A servo motor has to be joined to the back of a 65 mm square cylinder block. Please design the piece between them, ten a year.

Datum: the block's rear face on the common axis. The block has a 44 mm centring bore, 3.5 deep, with a 36 mm coupling room behind it. Four M6 screw heads lie sunk in that face on a 46.5 mm square, in 11 mm counterbores. New threads can go anywhere else in it, but in the middle of two opposite sides a 16 mm trunnion bore leaves only 10 mm of metal under the face.

The motor has a 60 mm flange, 8 thick, a 50 mm pilot 3 high, four M5 × 20 screws on a 70 mm circle at 45°, and a 14 mm shaft 30 long. For the coupling, the shaft must end 14 mm inside the block.

The motor weighs 1.7 kg and turns with 3.8 N m at peak. It should come off without disturbing the piece.

The shaft sets the thickness: 30 mm long and ending 14 mm inside the block, it leaves 16 mm. That also gives the M5 screws, which reach 12 mm past the flange, full thread in aluminium 6061. Torque and weight are small for such a section.

One side has a 44 mm pilot, 3 high; the other a 50 mm recess for the motor. A 36 mm bore joins them and continues the coupling room.

The plate has its own four M4 screws, so the motor can be taken off alone. They sit on a rectangle of 53 × 29 mm. There they miss the block's sunk M6 heads, the motor's M5 threads and the 50 mm recess. Their heads are sunk 5 mm, below the motor's flange.

It is milled from plate in three set-ups; the third drills an 8 mm sight hole in the side, closed by a plug.

The model, in build123d:

```python
"""Motor plate. z = 0 is the motor's face; z runs towards the block, whose rear face, the datum, lies at z = 16."""

import math
from typing import NamedTuple
from build123d import *

PILOT = 0.04  # play of a centring spigot
LEAD_IN = 0.5
PITCH = {3: 0.5, 4: 0.7, 5: 0.8, 6: 1, 8: 1.25, 10: 1.5}
CORE = {3: 2.5, 4: 3.3, 5: 4.2, 6: 5, 8: 6.8, 10: 8.5}
CLEARANCE = {3: 3.4, 4: 4.5, 5: 5.5, 6: 6.6, 8: 9, 10: 11}
COUNTERBORE = {4: 8, 5: 9.5, 6: 11, 8: 14, 10: 17.5}
DRILL_POINT = 140
MOTOR_PCD = 70
MOTOR_PILOT_D = 50
MOTOR_PILOT_H = 3
BARREL = 65
REAR_BLOCK_R = 3
COUPLING_ROOM_D, MOTOR_PLATE_PILOT_D, MOTOR_PLATE_PILOT_H = 36, 44, 3
MOTOR_PLATE_T, MOTOR_PLATE_PITCH, PORT_D, PORT_AT = 16, (53, 29), 8, (11, 10)  # a plugged sight hole
UP, DOWN = (0, 0, 1), (0, 0, -1)
MINUS_Y = (0, -1, 0)
ON = (Align.CENTER, Align.CENTER, Align.MIN)
UNDER = (Align.CENTER, Align.CENTER, Align.MAX)


class Holes(NamedTuple):
    """A pattern of like holes: their mouths, and the way out of the face."""

    kind: str  # drill, ream or tap
    d: float
    depth: float
    at: list
    out: tuple = UP
    through: bool = True
    head_d: float = 0  # counterbore, or countersink if it has no depth
    head_depth: float = 0
    fine: float = 0  # pitch of a fine thread

    @property
    def pitch(self):
        return self.fine or PITCH[self.d]

    @property
    def drill_d(self):
        if self.kind == "tap":
            return self.d - self.fine if self.fine else CORE[self.d]
        return self.d if self.kind == "drill" else round(self.d) - (0.25 if self.d > 13 else 0.2)

    @property
    def drill_depth(self):
        if self.through or self.kind == "drill":
            return self.depth
        return self.depth + (2.5 * self.pitch if self.kind == "tap" else 0.5)

    @property
    def mouth_d(self):
        """Outer diameter of the countersink or lead-in."""
        if self.head_d:
            return 0 if self.head_depth else self.head_d
        return 0 if self.kind == "drill" else self.d + 0.8

    def places(self, lift=0):
        """Where the heads of its screws bear."""
        return [Plane(origin=p, z_dir=self.out).offset(lift - self.head_depth).location for p in self.at]

    def placed(self, at):
        """The same holes, moved to that location."""
        return self._replace(at=[tuple((at * Pos(p)).position) for p in self.at], out=tuple((at * Pos(self.out)).position - at.position))

    def threads(self):
        ends = [(Vector(p), Vector(p) - Vector(self.out) * self.depth) for p in self.at]
        return [{"male": False, "d": self.d, "pitch": self.pitch, "from": a, "to": b} for a, b in ends]


def tapped(d, depth, at, out=UP, through=False, fine=0):
    return Holes("tap", d, depth, at, out, through, fine=fine)


def clearance(screw, depth, at, out=UP, sunk=0):
    return Holes("drill", CLEARANCE[screw], depth, at, out, head_d=COUNTERBORE[screw] if sunk else 0, head_depth=sunk)


def drill(*patterns):
    """Cuts hole patterns into the part that is being built."""
    for holes in patterns:
        with Locations(*[Plane(origin=p, z_dir=holes.out) for p in holes.at]):
            Cylinder(holes.d / 2, holes.depth, align=UNDER, mode=Mode.SUBTRACT)
            if holes.head_depth:
                Cylinder(holes.head_d / 2, holes.head_depth, align=UNDER, mode=Mode.SUBTRACT)
            if holes.mouth_d:
                Cone(holes.d / 4, holes.mouth_d / 2, holes.mouth_d / 2 - holes.d / 4, align=UNDER, mode=Mode.SUBTRACT)
            if not holes.through:
                if holes.drill_depth > holes.depth:
                    Cylinder(holes.drill_d / 2, holes.drill_depth, align=UNDER, mode=Mode.SUBTRACT)
                with Locations((0, 0, -holes.drill_depth)):
                    Cone(0, holes.drill_d / 2, holes.drill_d / 2 / math.tan(math.radians(DRILL_POINT / 2)), align=UNDER, mode=Mode.SUBTRACT)


def grid(x_pitch, y_pitch, z, x=0, y=0):
    return [(x + i * x_pitch / 2, y + j * y_pitch / 2, z) for i, j in ((1, 1), (-1, 1), (-1, -1), (1, -1))]


def polar(pcd, angles, z, x=0):
    return [(x + pcd / 2 * math.cos(math.radians(a)), pcd / 2 * math.sin(math.radians(a)), z) for a in angles]


def circle(pcd, count, z, start=0, x=0):
    return polar(pcd, [start + 360 * k / count for k in range(count)], z, x)


def round_step(d, z, height, mode=Mode.ADD):
    """A boss or a bore on the z axis, from z over that height, which may be negative."""
    with Locations((0, 0, z)):
        Cylinder(d / 2, abs(height), align=ON if height > 0 else UNDER, mode=mode)


def lead_in(part, d, z, size=LEAD_IN):
    """Chamfers the round edge of that diameter at height z."""
    rims = part.edges().filter_by(GeomType.CIRCLE).filter_by(lambda e: abs(e.radius - d / 2) < 1e-3 and abs(e.arc_center.Z - z) < 1e-3)
    chamfer(rims, size)


def square(side, corner):
    with BuildSketch() as outline:
        RectangleRounded(side, side, corner)
    return outline.sketch


C = LEAD_IN  # the motor's recess is so much deeper than the motor's pilot is high
MOTOR_PLATE_SCREWS = clearance(4, MOTOR_PLATE_T, grid(*MOTOR_PLATE_PITCH, 0), DOWN, sunk=5)
MOTOR_PLATE_PORT = Holes("ream", PORT_D, 24, [(PORT_AT[0], -BARREL / 2, PORT_AT[1])], MINUS_Y)
MOTOR_PLATE_HOLES = [MOTOR_PLATE_SCREWS, tapped(5, MOTOR_PLATE_T, circle(MOTOR_PCD, 4, 0, start=45), DOWN, through=True), MOTOR_PLATE_PORT]

with BuildPart() as plate:
    extrude(square(BARREL, REAR_BLOCK_R), amount=MOTOR_PLATE_T)
    round_step(MOTOR_PLATE_PILOT_D - PILOT, MOTOR_PLATE_T, MOTOR_PLATE_PILOT_H)
    round_step(COUPLING_ROOM_D, 0, MOTOR_PLATE_T + MOTOR_PLATE_PILOT_H, Mode.SUBTRACT)
    round_step(MOTOR_PILOT_D, 0, MOTOR_PILOT_H + C, Mode.SUBTRACT)
    lead_in(plate, MOTOR_PILOT_D, 0)
    lead_in(plate, MOTOR_PLATE_PILOT_D - PILOT, MOTOR_PLATE_T + MOTOR_PLATE_PILOT_H)
    drill(*MOTOR_PLATE_HOLES)

result = plate.part
```
